A belt runs along the side of a robot's forearm beam, and this lid closes it in. Datum: wrist axis on the beam's face; y toward the elbow, z up; mm.
- Beam outline, arcs joined by tangents (centre, radius): (0, 0) 54; (232, −132) 150, hollow; (338, 18) 24; (316, 74) 40; (232, −32) 148.
- M4 threads: (−47.5, −6.7), (30, 57), (112, 80), (196, 104), (292, 108), (342, 1), (236, 25), (140, 0), (48, −32).
- A gasket 0.8 thick when squeezed lies between.
- Beneath: shaft end 12 high at (0, 0); motor shaft 6 high at (298, 72).
- The arm works in narrow gaps: keep it low, without edges or screw heads that catch.
- Spatter, dust, IP54.
- 2,000 a year; the other beam takes its mirror image. Beneath that one: shaft end 13 high at (0, 0); motor shaft 6 high at (216, 72); round the two a belt that stands 3 high, its back at radii of 20 and 16.

Two thousand a year of this and as many of its mirror image pay for dies, and die casting gives a thin, curved lid with little machining. The alloy is A380, with 2.5 mm walls and a draft of 1.7°.

The lid follows the beam's outline. It is 21 mm deep at the wrist axis and nearly 22 mm by the tip, and its top slopes down by 1.2° toward the elbow. That leaves about 7 mm over both the wrist shaft and the motor shaft, and adds no height where none is needed. The mirror image has 6 mm over its wrist shaft, which stands higher. The outer edge is rounded to 8 mm so that it slides off a fixture.

Each screw sits in a notch in the side, on a seat 5 mm above the rim, so its head stays below the lid's top. Left sharp, the notches' own edges could still catch, so they are rounded to 1 mm in the dies. For this the notches reach at least 2 mm into the flat top: with 12 mm on the lid's outer edge, most would end close to where that round does, and their own would have no clean run. The rim is cast 1 mm high and skimmed flat, because the gasket needs one true face all round.

The model, in CadQuery:

```python
"""Left cover. The origin is on the wrist axis, midway between the two beams; x points out of the beam, and the rim lies at x = 78."""

import math
import cadquery as cq

CLEAR = {4: 4.5}  # ISO 273


def polar(r, angle, u=0, v=0):
    return u + r * math.cos(math.radians(angle)), v + r * math.sin(math.radians(angle))


def bearings(circles):
    """For each circle of an outline, the angle at which the tangent to the next one leaves it."""
    return [math.degrees(math.atan2(b[1] - a[1], b[0] - a[0]) - math.acos((a[2] - b[2]) / math.dist(a[:2], b[:2]))) for a, b in zip(circles, circles[1:] + circles[:1])]


def outline(x, circles, inset=0):
    """A wire of arcs and tangents, counter-clockwise round circles (y, z, radius); a negative radius is a hollow."""
    circles = [(u, v, r - inset) for u, v, r in circles]
    angles = bearings(circles)
    u, v, r = circles[0]
    wire = cq.Workplane("YZ", origin=(x, 0, 0)).moveTo(*polar(r, angles[-1], u, v))
    for k, (u, v, r) in enumerate(circles):
        nu, nv, nr = circles[(k + 1) % len(circles)]
        turn = (angles[k] - angles[k - 1]) % 360 - 360 * (r < 0)
        wire = wire.threePointArc(polar(r, angles[k - 1] + turn / 2, u, v), polar(r, angles[k], u, v))
        wire = wire.lineTo(*polar(nr, angles[k], nu, nv))
    return wire.close().val()


def nearest(circles, point):
    """The point of an outline that is closest to a point."""
    angles = bearings(circles)
    found = []
    for k, (u, v, r) in enumerate(circles):
        nu, nv, nr = circles[(k + 1) % len(circles)]
        turn = (angles[k] - angles[k - 1]) % 360 - 360 * (r < 0)
        angle = math.degrees(math.atan2(point[1] - v, point[0] - u)) + 180 * (r < 0)
        if ((angle - angles[k - 1]) * math.copysign(1, r)) % 360 <= abs(turn):
            found.append(polar(r, angle, u, v))
        a, b = polar(r, angles[k], u, v), polar(nr, angles[k], nu, nv)
        t = ((point[0] - a[0]) * (b[0] - a[0]) + (point[1] - a[1]) * (b[1] - a[1])) / math.dist(a, b) ** 2
        if 0 <= t <= 1:
            found.append((a[0] + t * (b[0] - a[0]), a[1] + t * (b[1] - a[1])))
    return min(found, key=lambda p: math.dist(p, point))


def is_crease(edge, solid):
    """Whether an edge is a sharp outside edge of a body, which a fillet blends."""
    faces = edge.ancestors(solid, "Face").Faces()
    if len(faces) != 2:
        return False
    p = edge.positionAt(0.5)
    a, b = (f.normalAt(p) for f in faces)
    return math.degrees(a.getAngle(b)) > 8 and not solid.isInside(p + (a - b).normalized() * 0.2)


COVER_SEAT = 5
COVER_DRAFT = 0.03
SKIM = 1
NOTCH_ROUND = 1  # on the notches' outside edges, so that they don't catch

BEAM_OUT = 78
TIP_R = 54
BEAM_SIDE = [(0, 0, TIP_R), (232, -132, -150), (338, 18, 24), (316, 74, 40), (232, -32, 148)]
BEAM_SCREWS = [polar(48, 188), (30, 57), (112, 80), (196, 104), (292, 108), (342, 1), (236, 25), (140, 0), (48, -32)]
BEAM_COVER_DEEP, BEAM_COVER_SLOPE, BEAM_COVER_WALL = 21, 1.2, 2.5
BEAM_CROWN = cq.Plane(origin=(BEAM_OUT + BEAM_COVER_DEEP, 0, 0), xDir=(0, 0, 1), normal=(*polar(1, BEAM_COVER_SLOPE), 0))


def cover_form(rim, circles, crown, edge, screws, wall):
    """A cover's drafted outside up to its crown, notched down to the seats of its screws; with a wall, the room in it."""
    form = cq.Workplane(obj=cq.Solid.makeLoft([outline(rim + h, circles, wall + h * COVER_DRAFT) for h in (-SKIM, 80)], True))
    form = form.cut(cq.Workplane(crown).workplane(offset=-wall).rect(1000, 1000).extrude(100))
    form = form.faces(">X").edges().fillet(edge - wall)
    floor = -2 * SKIM if wall else COVER_SEAT
    for u, v in screws:
        bu, bv = nearest(circles, (u, v))
        reach = 15 / math.dist((bu, bv), (u, v))
        notch = [(u, v, 4.3 + wall), (u + (bu - u) * reach, v + (bv - v) * reach, 4.3 + wall)]
        form = form.cut(cq.Workplane(obj=cq.Solid.makeLoft([outline(rim + floor + h, notch, -h * COVER_DRAFT) for h in (0, 84)], True)))
    if not wall:
        solid = form.solids().val()
        edges = [e for e in solid.Edges() if e.positionAt(0.5).x > rim and is_crease(e, solid)]
        form = cq.Workplane(obj=solid).newObject(edges).fillet(NOTCH_ROUND)
    return form


# the notches end on the flat top, clear of the crown's round
cover = cover_form(BEAM_OUT, BEAM_SIDE, BEAM_CROWN, 8, BEAM_SCREWS, 0)
cover = cover.cut(cover_form(BEAM_OUT, BEAM_SIDE, BEAM_CROWN, 8, BEAM_SCREWS, BEAM_COVER_WALL))

# rim
rim_plane = cq.Workplane("YZ", origin=(BEAM_OUT, 0, 0))
cover = cover.cut(rim_plane.rect(1000, 1000).extrude(-2 * SKIM))

# screw holes
cover = cover.cut(cq.Workplane("YZ", origin=(BEAM_OUT, 0, 0)).pushPoints(BEAM_SCREWS).circle(CLEAR[4] / 2).extrude(COVER_SEAT + 1))

result = cover
```
